The output member of a servo: shaft and last gear. Heights are from the lower bearing's underside; mm.
- Bearings: lower Ø10 outside, 3 high, fixed at its bore; upper Ø6 bore, from 9.7 to 12.7, fixed at its outside. Neither may be pressed through its balls.
- Driven 3:1 by a steel pinion: 11 teeth, module 0.5, 25 degrees, shift +0.2, 11.0 centres, toothed from 1.6 to 6.7.
- Horn: 25-tooth spline, 5.95 over tips, from 13.9 to 18; M3 screw.
- A sensor key, 6 x 4.74 and 5.0 over its ribs, lies from 3.4 to 5.3 on the axis. It must slide lengthways only.
- Carries a Ø1.5 x 5 stop pin at radius 5.8, standing 2.5 above the wheel, hit with 122 N.
- A Ø14.9 wheel turns 11.0 away, from 6.7 to 8.7. Case 17.8 wide inside.
- Turns 95 degrees to each side of neutral, where the stop pin points straight away from that wheel and square to the key's length.
- 0.71 N m at stall, 71 N sideways at the horn; 30,000 a year.

Shaft and wheel are one piece, so no joint has to carry 0.71 N m. The wheel has 33 teeth, 17.3 mm over the tips and 4.7 mm wide. Tooth load is 86 N, about 114 MPa at the roots. I use brass because it turns, broaches and taps well; its flanks will bed in under repeated stalls.

The lower bearing sits in a pocket inside the hub and the upper one on a 5.995 mm journal, both slide fits. Between them the neck is 6.8 mm, which clears the neighbouring wheel by 0.16 mm.

Above the pocket a slot of 7.2 x 4.9 mm takes the sensor key and lets it slide lengthways. The stop pin presses into a blind hole 2.5 mm deep in the solid web. Below the spline a 5.2 mm neck gives the broach its run-out. Round the M3 hole it sees 29 MPa in torsion.

CAD program (CadQuery, mm):

```python
"""Output gear. Origin: the underside of its hub."""

import math
import cadquery as cq

LIP_LEAD = 0.3
MODULE, COUNT, SHIFT, PRESSURE_ANGLE, BACKLASH = 0.5, 33, -0.2, 25, 0.015
EDGE = 0.15
SPLINE_TEETH, SPLINE_D, SPLINE_ROOT_D, SPLINE_ANGLE, SPLINE_V = 25, 5.95, 5.25, 82, 0.4
SPLINE_TOP_Z, SPLINE_L, SPLINE_CHAMFER = 43, 4.2, 0.5
SPLINE_NECK_D, SPLINE_NECK_L = 5.2, 0.8  # run-out of the spline's broach
HORN_SCREW_D, HORN_THREAD_L, HORN_DRILL_D, HORN_DRILL_L, HORN_SINK_D = 3, 5.5, 2.5, 7.5, 3.9
BEARING_BORE = 6
BEARING_D = 10
BEARING_W = 3
BEARING_RELIEF_D = 8.6
BEARING_RELIEF_H = 0.25
LOWER_BEARING_Z, UPPER_BEARING_Z = 25, 34.7
RING_PLAY = 0.005  # the output gear slides onto both bearings, so that no press goes through their balls
JOURNAL_D, POCKET_D = BEARING_BORE - RING_PLAY, BEARING_D + RING_PLAY
OUTPUT_Z, OUTPUT_FACE, OUTPUT_HUB_D, OUTPUT_NECK_D, OUTPUT_END_PLAY = 26.7, 4.7, 12.4, 6.8, 0.2
TOOTH_CHAMFER = 0.3  # on both ends of the output wheel's teeth
SLOT_L, SLOT_W, SLOT_R, SLOT_DEPTH = 7.2, 4.9, 1.1, 2.2  # for the sensor key
STOP_PIN_R = 5.8
STOP_PIN_DEPTH = 2.5
STOP_HOLE_D = 1.48
SLOT_Z = LOWER_BEARING_Z + BEARING_W + BEARING_RELIEF_H


def lean(height, angle):
    """How far a drafted wall moves over a height."""
    return height * math.tan(math.radians(angle))


tip_d = MODULE * (COUNT + 2 + 2 * SHIFT)
root_d = MODULE * (COUNT - 2.5 + 2 * SHIFT)


def toothed(z):
    """Outline of an involute spur gear at height z, with a tooth on +X."""
    alpha = math.radians(PRESSURE_ANGLE)
    pitch, tip, root = MODULE * COUNT / 2, tip_d / 2, root_d / 2
    base = pitch * math.cos(alpha)
    thickness = MODULE * (math.pi / 2 + 2 * SHIFT * math.tan(alpha)) - BACKLASH

    def flank(r, tooth, side):
        roll = math.acos(base / max(r, base))
        half = thickness / (2 * pitch) + math.tan(alpha) - alpha - math.tan(roll) + roll
        angle = 2 * math.pi * tooth / COUNT + side * half
        return r * math.cos(angle), r * math.sin(angle)

    middle = (root + tip) / 2
    outline = cq.Workplane("XY", origin=(0, 0, z)).moveTo(*flank(root, 0, -1))
    for k in range(COUNT):
        outline = (
            outline.threePointArc(flank(middle, k, -1), flank(tip, k, -1))
            .threePointArc(flank(tip, k, 0), flank(tip, k, 1))
            .threePointArc(flank(middle, k, 1), flank(root, k, 1))
            .threePointArc(flank(root, k + 0.5, 0), flank(root, k + 1, -1))
        )
    return outline.close()


def turned(points, origin=(0, 0, 0)):
    """Round piece about the vertical through origin, from (diameter, z) corners."""
    return (
        cq.Workplane("XZ", origin=origin)
        .polyline([(d / 2, z) for d, z in points])
        .close()
        .revolve(360, (0, 0), (0, 1))
    )


wheel_z, slot_z = OUTPUT_Z - LOWER_BEARING_Z, SLOT_Z - LOWER_BEARING_Z
neck_z, top_z = UPPER_BEARING_Z - OUTPUT_END_PLAY - LOWER_BEARING_Z, SPLINE_TOP_Z - LOWER_BEARING_Z
spline_z = top_z - SPLINE_L
journal_z = spline_z - SPLINE_NECK_L
face_z = wheel_z + OUTPUT_FACE

# Spline with its lead-in
groove = (
    cq.Workplane("XY")
    .polyline([(0, 0), (SPLINE_V, -lean(SPLINE_V, SPLINE_ANGLE / 2)), (SPLINE_V, lean(SPLINE_V, SPLINE_ANGLE / 2))])
    .close()
    .extrude(SPLINE_L)
    .val()
)
grooves = (
    cq.Workplane("XY", origin=(0, 0, spline_z))
    .polarArray(SPLINE_ROOT_D / 2, 180 / SPLINE_TEETH, 360, SPLINE_TEETH)
    .eachpoint(lambda loc: groove.moved(loc), useLocalCoordinates=True)
)
spline = (
    cq.Workplane("XY", origin=(0, 0, spline_z))
    .circle(SPLINE_D / 2)
    .extrude(SPLINE_L)
    .cut(grooves)
    .cut(turned([(SPLINE_D - 2 * SPLINE_CHAMFER, top_z), (SPLINE_D + 2 * EDGE, top_z),
                 (SPLINE_D + 2 * EDGE, top_z - SPLINE_CHAMFER - EDGE)]))
)

# Wheel, hub, neck and bearing seat
wheel = toothed(wheel_z).extrude(OUTPUT_FACE)
for z, way in ((wheel_z, 1), (face_z, -1)):
    wheel = wheel.cut(turned([(tip_d - 2 * TOOTH_CHAMFER, z), (tip_d + 2 * EDGE, z),
                              (tip_d + 2 * EDGE, z + way * (TOOTH_CHAMFER + EDGE))]))
hub = turned([(0, 0), (OUTPUT_HUB_D - 2 * EDGE, 0), (OUTPUT_HUB_D, EDGE), (OUTPUT_HUB_D, wheel_z), (OUTPUT_NECK_D, wheel_z),
              (OUTPUT_NECK_D, neck_z), (JOURNAL_D, neck_z), (JOURNAL_D, journal_z - LIP_LEAD),
              (JOURNAL_D - 2 * LIP_LEAD, journal_z), (SPLINE_NECK_D, journal_z), (SPLINE_NECK_D, spline_z), (0, spline_z)])
gear = hub.union(wheel).union(spline)

# Pocket of the lower bearing, slot of the sensor key, blind hole of the stop pin
pocket = turned([(0, 0), (POCKET_D + 2 * LIP_LEAD, 0), (POCKET_D, LIP_LEAD), (POCKET_D, BEARING_W), (BEARING_RELIEF_D, BEARING_W),
                 (BEARING_RELIEF_D, slot_z), (0, slot_z)])
slot = (
    cq.Workplane("XY", origin=(0, 0, slot_z))
    .rect(SLOT_L, SLOT_W)
    .extrude(SLOT_DEPTH)
    .edges("|Z")
    .fillet(SLOT_R)
)
stop_hole = turned([(0, 0), (STOP_HOLE_D + 2 * EDGE, 0), (STOP_HOLE_D, -EDGE), (STOP_HOLE_D, -STOP_PIN_DEPTH),
                    (0, -STOP_PIN_DEPTH - lean(STOP_HOLE_D / 2, 31))], origin=(0, STOP_PIN_R, face_z))
gear = gear.cut(pocket).cut(slot).cut(stop_hole)

# Countersunk M3 hole
horn_hole = turned([(0, top_z), (HORN_SINK_D, top_z), (HORN_SCREW_D, top_z - (HORN_SINK_D - HORN_SCREW_D) / 2),
                    (HORN_SCREW_D, top_z - HORN_THREAD_L), (HORN_DRILL_D, top_z - HORN_THREAD_L), (HORN_DRILL_D, top_z - HORN_DRILL_L),
                    (0, top_z - HORN_DRILL_L - lean(HORN_DRILL_D / 2, 20))])

result = gear.cut(horn_hole)
```
